- Holds a glass holder at a fixed distance in front of a rack's crossbar. Two posts, one above the other, carry each holder.
- Distance between the faces of bar and holder: 79 mm.
- Bar end: an M5 × 12 screw comes through 4 mm of steel with a 5.5 mm hole.
- Holder end: an M5 × 12 screw comes through a 1 mm washer and 2.5 mm of steel with an upright slot 5.5 mm wide.
- Both screws are tightened while the post is held from the side; the holder is later shifted in height and tightened again.
- Load: 18 N down on each post, acting 143 mm in front of the bar's face.
- Solvent vapour and ethanol wipes.
- 3,600 a year, twelve to a unit.

The post is a round bar of 6061 aluminium, turned to 12 mm diameter and 79 mm long with square ends. Inside the chamfer, its end face bears 2.75 mm on each side of the holder's slot. Both ends are alike, so it can't be fitted the wrong way round.

The M5 threads are 12 mm deep. The screws reach in 8 and 8.5 mm, over one and a half diameters, which suits a thread in aluminium, and neither touches bottom.

A 4 mm cross hole at mid-length takes a pin that stops the post turning while a screw is tightened. It is also the weakest section if it happens to stand upright: 18 N × 103.5 mm over a modulus of about 74 mm³ gives 25 MPa, which is low for this alloy.

The outer edges of the ends are chamfered 0.5 mm, so no burr there holds the end off its seat. The mouths of the threads are drawn sharp, and tapping can raise a burr on the end face: they must be countersunk to 5.5 mm diameter before the post is made. At 90° that cuts 0.65 mm deep into the thread, down to its 4.2 mm bore, and takes none of the face that bears. The screws keep 7.35 and 7.85 mm of whole thread, still about one and a half diameters.

The model, in FreeCAD:

```python
"""Holder post."""

from math import radians, tan

import FreeCAD as App
import Part
from FreeCAD import Vector

AXIS_Y = 104
MAST_Y = 251
BAR_T = 4
HOLDER_BACK = 64
ARM_D, ARM_L, ARM_TAP, ARM_TOMMY = 12, MAST_Y - BAR_T - AXIS_Y - HOLDER_BACK, 12, 4


def blind_thread(d, pitch, depth):
    """A tapped hole from z = 0 upward, with the drill's run-on and point."""
    core, end = (d - pitch) / 2, depth + 3 * pitch
    thread = Part.makeCylinder(d / 2, depth)
    drill = Part.makeCylinder(core, end)
    point = Part.makeCone(core, 0, core / tan(radians(59)), Vector(0, 0, end))
    return thread.multiFuse([drill, point]).removeSplitter()


post = Part.makeCylinder(ARM_D / 2, ARM_L)
post = post.makeChamfer(0.5, [e for e in post.Edges if isinstance(e.Curve, Part.Circle)])

tap = blind_thread(5, 0.8, ARM_TAP)
post = post.cut(tap)
post = post.cut(tap.mirror(Vector(0, 0, ARM_L / 2), Vector(0, 0, 1)))

tommy = Part.makeCylinder(ARM_TOMMY / 2, 2 * ARM_D, Vector(-ARM_D, 0, ARM_L / 2), Vector(1, 0, 0))
result = post.cut(tommy)
Part.show(result)
```
